Design the load-bearing core of a robot finger's first segment. The origin is its knuckle pivot, x runs to the next pivot at 32.5 mm, and z points to the gripping side. At the knuckle it turns on a 3 mm dowel between bush faces 8 mm apart. A servo's rod end, 2.5 mm thick, drives it with up to 150 N through a 2.5 mm dowel at x = -6.6, z = -9.4. At the far pivot it carries the next segment, whose lug is 7.9 mm wide, in two bushes with 4.5 mm seats and 0.5 mm flanges. A 1.5 mm link hinges on a 2.5 mm dowel at x = 31.0, z = 4.6. Another link, 2.5 mm thick, crosses from the knuckle's gripping side to the back of the far joint, along the middle plane. Its knuckle end hinges on a fixed 2.5 mm dowel, at x = -1.8, z = 4.5 when the finger is straight, and the core must clear that dowel up to a bend of 75°. Stops are needed at -10.3° at the knuckle and -1.2° at the far joint. A cover 18 mm wide goes over it. Yearly need: 4,000.

The crossing link settles the layout: the core must be two side plates with a free middle. I saw a 2.8 mm slot through the lug and most of the body, which clears the 2.5 mm link and rod end. A web along the gripping face, nearly 4 mm thick where the full height begins, joins the two sides and gives a pad somewhere to sit.

The material is 7075-T6, milled from both flanks, since every seat runs across. The slot is sawn from the back and the fork milled from the far end, as neither can be reached from a flank. The body is 14 mm wide. The lug narrows to 7.9 mm and reaches back as the crank, where the servo's 150 N bears on its pin seats with about 13 MPa. At the far end a fork 9 mm wide takes the bushes in 2.5 mm cheeks. The step from lug to body makes the knuckle's stop, 4.6 mm from the pivot, and slanted faces on the far cheeks stop the next segment. Two M2 holes in each flank hold the cover.

The part in CadQuery (millimetres):

```python
"""First core."""

import math
import cadquery as cq

PIVOT_D, PIN_D = 3, 2.5  # ISO 8734 dowels, hardened and ground to h6, 0 to 0.006 under size
BUSH_SEAT = 4.5
PRESS = 0.02
LEAD_IN = 0.3
PIVOT_SEAT, PIN_SEAT = PIVOT_D - PRESS, PIN_D - PRESS
KNUCKLE_STOP, KNUCKLE_SHOULDER = -10.3, 4.6  # here each of the three joints meets a shoulder, which takes a backward push off the links
FIRST_L = 32.5
CRANK = (11.5, -125)  # radius and angle of a pin about its pivot
FIRST_ANCHOR, SECOND_HORN, FIRST_LINK_L = (4.8, 112), (5.1, -148), 31.4
SECOND_ANCHOR = (4.8, 108)
SLOT_W = 2.8
LUG_HALF = 3.95
FORK_HALF = 4.5
CORE_HALF = 7
LUG_R, HORN_R, CHEEK_R = 3, 2.3, 3.4
SHOULDER, SHOULDER_TOP = 3.6, -3.2  # the stop face of the middle joint
CORE_BACK, CORE_FRONT = -5, 7.5
FIRST_SCREWS = [(11, -2), (24, 4.5)]


def polar(radius, angle):
    return complex(radius * math.cos(math.radians(angle)), radius * math.sin(math.radians(angle)))


def phase(p):
    return math.atan2(p.imag, p.real)


def spot(pin, along=0):
    """x and z of a pin given by radius and angle about a pivot at x = along."""
    return along + polar(*pin).real, polar(*pin).imag


def follow(length, anchor, horn, link, bend):
    """The bend of the next joint, when a crossed link runs from the anchor before a segment to the horn after it."""
    reach = polar(*anchor) * polar(1, -bend) - length
    angle = phase(reach) + math.acos((abs(reach) ** 2 + horn[0] ** 2 - link**2) / (2 * abs(reach) * horn[0]))
    return (math.degrees(angle) - horn[1] + 180) % 360 - 180


MIDDLE_STOP = follow(FIRST_L, FIRST_ANCHOR, SECOND_HORN, FIRST_LINK_L, KNUCKLE_STOP)


def belt(circles):
    """The outline in x and z of a belt laid anticlockwise round corners (u, v) and circles (u, v, r); a negative r is a hollow."""
    circles = [(complex(*c[:2]), c[2] if len(c) > 2 else 0) for c in circles]
    runs = []
    for (a, ra), (b, rb) in zip(circles, circles[1:] + circles[:1]):
        out = polar(1, math.degrees(phase(b - a) - math.acos((ra - rb) / abs(b - a))))
        runs.append((a + ra * out, b + rb * out))
    start = runs[0][0]
    outline = cq.Workplane("XZ").moveTo(start.real, start.imag)
    for (_, b), (c, _) in zip(runs, runs[1:] + runs[:1]):
        outline = outline.lineTo(b.real, b.imag)
        if abs(c - b) > 1e-6:
            outline = outline.tangentArcPoint((c.real, c.imag), relative=False)
    return outline.close()


def across(circles, half):
    """Extrudes an outline in x and z to both sides."""
    return belt(circles).extrude(half, both=True)


def cross_bore(at, d, half, lead=LEAD_IN):
    """The tool for a through hole with a lead-in at both mouths."""
    r = d / 2
    return (
        cq.Workplane("XY", origin=(at[0], 0, at[1]))
        .polyline([(0, -half), (r + lead, -half), (r, lead - half), (r, half - lead), (r + lead, half), (0, half)])
        .close()
        .revolve(360, (0, 0), (0, 1))
    )


def web(length, tail):
    """What the link's slot leaves between a core's two sides: its gripping face."""
    return [(8.3, 50), (8.3, 4.4), (length, tail), (length + 50, tail), (length + 50, 50)]


def shoulder_stop(pivot, shoulder, heights, angle):
    """Where the shoulder of a segment lies at that angle: x and z of its edges in the piece that stops it."""
    return [(pivot + p.real, p.imag) for p in (complex(shoulder, z) * polar(1, angle) for z in heights)]


FIRST_WEB = web(FIRST_L, 1)


def fork(length):
    """The gap of the fork at a core's far end."""
    return across([(length - 4.3, 10), (length - 11.5, -14), (length + 9, -14), (length + 9, 10)], FORK_HALF)


def link_slot(kept, width=SLOT_W):
    return across([(-12, -12), (45, -12), (45, 12), (-12, 12)], width / 2).cut(across(kept, width))


anchor, stop = spot(SECOND_ANCHOR, FIRST_L), shoulder_stop(FIRST_L, SHOULDER, (CORE_BACK, SHOULDER_TOP), MIDDLE_STOP)
core = (
    across([(KNUCKLE_SHOULDER, CORE_BACK), *stop, (FIRST_L, 0, CHEEK_R), (anchor[0], CORE_FRONT - 2.5, 2.5), (13, CORE_FRONT), (KNUCKLE_SHOULDER, -2)], CORE_HALF)
    .union(across([(0, 0, LUG_R), (*spot(CRANK), HORN_R), (KNUCKLE_SHOULDER, CORE_BACK), (12, 0), (8, 2), (3.9, 2.95, -1.7)], LUG_HALF))
    .cut(link_slot(FIRST_WEB))
    .cut(fork(FIRST_L))
    .cut(cross_bore((FIRST_L, 0), BUSH_SEAT, CORE_HALF))
    .cut(cross_bore((0, 0), PIVOT_SEAT, LUG_HALF))
    .cut(cross_bore(spot(CRANK), PIN_SEAT, LUG_HALF))
    .cut(cross_bore(anchor, PIN_SEAT, CORE_HALF))
)
for screw in FIRST_SCREWS:
    core = core.cut(cross_bore(screw, 2, CORE_HALF, 0.1))

result = core
```
